- Non-return valve in the debris basket of a pool robot: the flow lifts it, and it must fall shut when the pump stops, so dirt can't wash back out.
- Datum: the middle of the opening it covers, which is 124 mm wide and 18 mm deep, in a level plastic face.
- The face reaches about 6 mm beyond the opening at each end, 4 mm at the front and 9 mm at the rear.
- Seven pegs of 3.6 mm stand 13.5 mm behind the datum at 16 mm pitch. Their heads are formed after fitting and nip a sheet of 1.5 mm.
- Motion: 0 to 60° or more, at each start and stop.
- Flow: 11 m³/h of chlorinated water with leaves and sand, 15 to 35 °C.
- 40,000 a year.

A sheet that bends needs no hinge pin for sand to jam. EPDM stands chlorinated water, and it is denser than water, so the flap sinks back onto its seat.

It is die cut from 1.5 mm sheet, as the peg heads require, to 134 × 31 mm with 3 mm corners. That overlaps the opening by 5 mm at each end and 3.5 mm at the front. At the rear it runs past the pegs and leaves 5 mm of rubber behind their centres, so the holes don't tear out.

The seven holes are 3.7 mm, 0.1 mm over the pegs. With a peg every 16 mm the rear edge is held from the first peg to the last, and the free front edge bends up in front of the heads. The 19 mm beyond the outer pegs at each end can lift with the flow, and settles back with the rest.

The model, in OpenSCAD:

```openscad
// Inlet flap. Its underside lies on z = 0 and its front is toward -y; the middle of the opening is at (0, -42, 0).

$fn = 96;

INLET = [65, -52, -27];  // the duct below, which is larger than the opening: half width, front, back
PEG_D = 3.6;
FLAP_T = 1.5;
FLAP_PEGS = [-48, -32, -16, 0, 16, 32, 48];
FLAP_PEG_Y = INLET[2] - 1.5;

half = INLET[0];
y0 = INLET[1];
y1 = INLET[2];

module rounded_rectangle(size, r) {
    offset(r = r)
        offset(delta = -r)
            square(size, center = true);
}

linear_extrude(height = FLAP_T)
    difference() {
        translate([0, (y0 + y1 + 1) / 2])
            rounded_rectangle([2 * half + 4, y1 - y0 + 6], 3);
        for (x = FLAP_PEGS)
            translate([x, FLAP_PEG_Y])
                circle(r = PEG_D / 2 + 0.05);
    }
```
